The clasp of our bracelet has a safety loop of hard bronze wire, and something has to hinge it to the clasp's brass housing.

Heights are from the housing's narrow edge. The edge has a flat 1.0 mm wide in the direction of the hinge axis, and beyond that it rounds off. The loop's hinge bar is 0.6 mm wire, straight for 1.0 mm, with its axis 0.325 mm above the flat. It must swing through about 177° and never come off. If the main latch fails, the loop pulls with 30 N along the edge, square to the bar.

The loop is already closed when you fit the hinge, and it must keep its hardness. Gilding comes afterwards. Keep within 1.5 mm of the edge, since it can catch on sleeves. We need 20,000 a year.

Because the wire loop is already closed, the hinge has to go over the bar from outside. A U-shaped strap does that. I bend it over a mandrel from 0.5 mm brass strip, with an inside radius of 0.325 mm. The 0.6 mm wire then turns with 0.05 mm of play.

The strap is 1.0 mm wide, so both feet stand wholly on the flat and cover just the straight part of the bar. Its top is 1.15 mm above the edge, within the 1.5 mm.

The feet are laser welded to the housing. The heat stays local and the wire keeps its temper, which a soldering flame would take. Together the feet cover 1.0 mm², so a pull of 30 N gives 30 MPa in shear if they are welded over their full area. The strap is gilded with the housing.

Shear is not the whole load, though. The bar pulls 0.325 mm above the feet, which makes 9.75 N·mm. Shared equally by the two legs, each 1.0 × 0.5 mm, that bends them with 117 MPa at the welds, where the softened brass breaks at about 300 MPa. This is what sets the thickness of the strip: legs of 0.3 mm would be bent with 325 MPa and break.

The model, in CadQuery:

```python
"""Catch saddle: the strap that hinges the safety loop (the catch) to the housing.

The origin is on the axis of the loop's bar and +Y points toward the housing; the feet stand on its edge at Y = 0.325.
"""

import cadquery as cq

SHEET = 0.5  # thickness of the strip, set by the bending of the legs at the welds
PLAY = 0.05
WIRE_D = 0.6
CATCH_BAR = 1
SADDLE_R = WIRE_D / 2 + PLAY / 2  # the catch's hinge

saddle = (
    cq.Workplane("XY")
    .moveTo(SADDLE_R + SHEET, SADDLE_R)
    .lineTo(SADDLE_R + SHEET, 0)
    .threePointArc((0, -SADDLE_R - SHEET), (-SADDLE_R - SHEET, 0))
    .lineTo(-SADDLE_R - SHEET, SADDLE_R)
    .lineTo(-SADDLE_R, SADDLE_R)
    .lineTo(-SADDLE_R, 0)
    .threePointArc((0, -SADDLE_R), (SADDLE_R, 0))
    .lineTo(SADDLE_R, SADDLE_R)
    .close()
    .extrude(CATCH_BAR / 2, both=True)
)

result = saddle
```
